A fitter who changes the air shower's H14 filter must not be able to crush its gasket or leave it loose. Two bars press the filter on its seat, each drawn down by wing nuts on two M6 rods. We want a stop on each rod that halts the bar at the right place.

Measured from the seat's sealing face toward the fitter:
- a lock nut on the rod, 10 mm across flats, ends at 6.7 mm;
- the bar's underside must stop at 104 mm. The filter is 100 mm deep, and its 6 mm gasket is then squeezed to 4 mm.

The bar's holes are 6.6 mm. The nearest wall is 12 mm from the rod's axis. Take the worst load as a wing nut turned hard by hand, 2 N m. The space is on the filter's clean side, so nothing may rust or flake. Eight per booth, 4000 a year.

Only the length does the work: 104 - 6.7 = 97.3 mm. With it the gasket loses 2 of its 6 mm, however hard the nut is turned. A sleeve half a millimetre too long would leave 1.5 mm of squeeze, so the saw's stop is set with care and the ends are cut square.

Round tube of stainless 304 is sawn to length, deburred inside and out, and passivated. A burr left on an end could break off on the clean side, or hold the bar too high. It needs no coating that could flake on the clean side.

The tube is 10 mm outside with a 1.5 mm wall. Its 7 mm bore slides over the M6 rod, and its end is as wide as the lock nut's flats. The bore is also larger than the bar's 6.6 mm hole, so a centred sleeve bears on the bar with its whole wall.

A nut turned with 2 N m pulls about 2 / (0.2 x 0.006) = 1.7 kN. Over 40 mm² of tube that is 42 MPa, which 304 carries easily.

The model, in build123d:

```python
"""Clamp sleeve; z = 0 is its end on the lock nut, 6.7 above the seat's sealing face."""

from build123d import *

DECK_T = 1.5
HEPA_D = 100
HEPA_GAP = 4
ROD_NUT_H = 5.2
CLAMP_SLEEVE_D, CLAMP_SLEEVE_WALL = 10, 1.5  # the bars stop on these with the gasket squeezed by a third
CLAMP_SLEEVE_L = HEPA_GAP + HEPA_D - DECK_T - ROD_NUT_H
ON = (Align.CENTER, Align.CENTER, Align.MIN)

with BuildPart() as sleeve:
    Cylinder(CLAMP_SLEEVE_D / 2, CLAMP_SLEEVE_L, align=ON)
    Hole(CLAMP_SLEEVE_D / 2 - CLAMP_SLEEVE_WALL)

result = sleeve.part
```
